Grippers are bolted to the last joint of a 20 kg robot arm by way of this part. Datum: the output face of the joint's reducer, on its axis.

- Reducer: output 76 mm across, standing 4 mm out of an 82 mm body. Six M5 threads on a 66 mm circle, the first at 30°; a 4 mm pin at 180°, 33 mm from the axis.
- Tool side: ISO 9409-1-50-4-M6, with tools centred by the recess alone. Four M6 on a 50 mm circle at 45°, a 6 mm pin hole at 0° on the same circle, a 31.5 mm H7 recess.
- The tool face may lie up to 15 mm from the datum.
- Peaks: 40 N m of twist, 28 N m of tilt.
- Tools are changed often, by many hands.
- A visible zero mark is needed.
- 300 a year.

Frequent tool changes wear threads and pin holes, so I choose C45 rather than aluminium. The disc is 84 mm across and its tool face lies 12 mm from the reducer, which gives the M6 threads twice their diameter.

A skirt, 2 mm deep, fits round the 76 mm output and centres the part. It stays 2 mm clear of the fixed body. The 4 mm pin hole sets the angle.

Six M5 screws go in from the tool side, with their heads sunk 6 mm so that the tool sits flat. At 28 N m of tilt the most loaded one takes 2 × 28 / (6 × 0.033) = 283 N. Between these counterbores and the M6 threads 3 mm of steel remains.

The disc is turned with its recess and a 20 mm through bore. All holes are made in one set-up, so the two patterns agree. A notch in the rim marks zero. Then it is tumbled and blackened.

The part in FreeCAD (millimetres):

```python
"""Tool flange."""

import math
import FreeCAD as App
import Part
from FreeCAD import Vector

TOOL_L = 148                # wrist centre to the tool face
LEAD = 0.5
NOTCH_D = 5                 # zero marks
CLEAR = {3: 3.4, 4: 4.5, 5: 5.5, 6: 6.6, 8: 9, 10: 11, 12: 13.5, 16: 18}
SINK_D = {4: 8, 5: 10, 6: 11, 8: 15, 10: 18, 12: 20}


def ring(circle, count, first=0):
    """Places on a screw circle."""
    return tuple(polar(circle / 2, first + 360 * k / count) for k in range(count))


def polar(radius, angle):
    return radius * math.cos(math.radians(angle)), radius * math.sin(math.radians(angle))


def spun(profile):
    """The solid of a half section (radius, height) about Z."""
    points = [Vector(r, 0, z) for r, z in profile]
    face = Part.Face(Part.makePolygon(points + points[:1]))
    return face.revolve(Vector(0, 0, 0), Vector(0, 0, 1), 360)


def cylinders(at, d, bottom, top):
    """Upright cylinders of one diameter at the given places."""
    return [Part.makeCylinder(d / 2, top - bottom, Vector(x, y, bottom)) for x, y in at]


# strain wave reducer, size 17
R6_OUT_D, R6_OUT_Z = 76, 48
R6_OUT_HOLES = ring(66, 6, 30)
R6_DOWEL, R6_DOWEL_X = 4, -33
R6_Z = -88

FLANGE_D, FLANGE_T, FLANGE_SINK = 84, TOOL_L + R6_Z - R6_OUT_Z, 6
outer, recess, bore, seat = FLANGE_D / 2, R6_OUT_D / 2, 20 / 2, 31.5 / 2

# The outer corners of the outside and the bore are broken by a lead-in
TOOL_FLANGE = [
    (outer - LEAD, -2), (outer, -2 + LEAD),
    (outer, FLANGE_T - LEAD), (outer - LEAD, FLANGE_T),
    (seat + LEAD, FLANGE_T), (seat, FLANGE_T - LEAD),
    (seat, FLANGE_T - 6),
    (bore + LEAD, FLANGE_T - 6), (bore, FLANGE_T - 6 - LEAD),
    (bore, LEAD), (bore + LEAD, 0),
    (recess, 0),
    (recess, -2 + LEAD), (recess + LEAD, -2),
]

FLANGE_FEATURES = (
    cylinders(R6_OUT_HOLES, SINK_D[5], FLANGE_T - FLANGE_SINK, FLANGE_T + 1)
    + cylinders(R6_OUT_HOLES, CLEAR[5], -1, FLANGE_T + 1)
    + cylinders(ring(50, 4, 45), 6, -1, FLANGE_T + 1)
    + cylinders(((25, 0),), 6, -1, FLANGE_T + 1)
    + cylinders(((R6_DOWEL_X, 0),), R6_DOWEL, -1, FLANGE_T + 1)
)
# A half-round zero mark in an edge
FLANGE_MARK = cylinders(((-FLANGE_D / 2, 0),), NOTCH_D, -2 - 15, -2 + 5)

result = spun(TOOL_FLANGE)
for tool in FLANGE_FEATURES + FLANGE_MARK:
    result = result.cut(tool)
result = result.removeSplitter()

Part.show(result)
```
